A worm gear drive that lifts a patient's arm is built between two upright side plates. One piece must join the plates at the bottom and carry the whole drive on its support.

The datum is the output shaft's axis; x runs along the housing.
- The plates' inner faces are 43 mm apart. Each is held by M5 screws at x = −11 and 24, 39 mm below the axis, which enter 8 mm.
- The support plate lies 60 mm below the axis. Its four M5 screws stand at x = −11 and 23, 15.5 mm to each side of the middle, and enter 8 mm.
- A gear wheel 66.25 mm across turns on the axis.
- Free room: x = −24 to 36.
- Load: 63 N m about the shaft and 32 N m about x at once.
- Indoors, near grease.
- 400 a year; keep it light, since the drive is lifted by hand.

This is the drive's foot and also the spacer that sets its plates apart, so the 43 mm width is the dimension that matters. I mill it from 6061-T6. A solid block needs no tooling at 400 a year, and aluminium keeps it light.

It measures 50 × 43 × 26.5 mm. The top lies 33.5 mm below the shaft's axis, just clear of the gear wheel's 33.1 mm radius. The bottom lies at 60 mm, on the support. In x it runs from −19 to 31, so there is metal round every screw.

The worst support screw pulls 63 / (2 × 0.034) + 32 / (2 × 0.031) = about 1,440 N. Over 8 mm of M5 thread that is 1,440 / (π × 5 × 8) = 11 MPa, so plain tapped holes do without inserts.

Side threads are 9 mm deep and bottom threads 10 mm. The bottom holes end about 5 mm short of the side holes that cross above them.

The model, in build123d:

```python
"""Foot block."""

from collections import namedtuple
from build123d import *

Bore = namedtuple("Bore", "at along d depth kind sink blind", defaults=("drill", 0, False))  # kind: drill, tap or ream; sink: countersink diameter
PITCH = {3: 0.5, 4: 0.7, 5: 0.8, 6: 1, 8: 1.25}  # ISO coarse threads
PZ = (0, 0, 1)
BOTH = (-1, 1)
UP = (Align.CENTER, Align.CENTER, Align.MIN)
GAP = 21.5
SPACERS = [(24, 39), (24, -39), (-11, -39)]
FOOT_BLOCK_X, FOOT_BLOCK_Y, FOOT_SCREWS = (-19, 31), (-60, -33.5), [(x, s * 15.5) for x in (-11, 23) for s in BOTH]


def at(origin, z=PZ, x=None):
    return Location(Plane(origin, x_dir=x, z_dir=z))


def bore(holes):
    """Drills the holes into the piece that is being built. Blind tapped holes are drilled three pitches deeper."""
    for h in holes:
        with Locations(at(h.at, h.along)):
            Cylinder(h.d / 2, h.depth, align=UP, mode=Mode.SUBTRACT)
            if h.sink:
                Cone(h.sink / 2, 0, h.sink / 2, align=UP, mode=Mode.SUBTRACT)
            if h.blind:
                r, depth = ((h.d - PITCH[h.d]) / 2, h.depth + 3 * PITCH[h.d]) if h.kind == "tap" else (h.d / 2, h.depth)
                Cylinder(r, depth, align=UP, mode=Mode.SUBTRACT)
                with Locations((0, 0, depth)):
                    Cone(r, 0, 0.6 * r, align=UP, mode=Mode.SUBTRACT)


FOOT_BLOCK_DRILLED = [
    *(Bore((x, s * GAP, y), (0, -s, 0), 5, 9, "tap", blind=True) for x, y in SPACERS[1:] for s in BOTH),
    *(Bore((x, z, FOOT_BLOCK_Y[0]), PZ, 5, 10, "tap", blind=True) for x, z in FOOT_SCREWS),
]


def block_of(span, low, high, holes):
    with BuildPart() as block:
        with Locations((sum(span) / 2, 0, low)):
            Box(span[1] - span[0], 2 * GAP, high - low, align=UP)
        bore(holes)
    return block.part


result = block_of(FOOT_BLOCK_X, *FOOT_BLOCK_Y, FOOT_BLOCK_DRILLED)
```
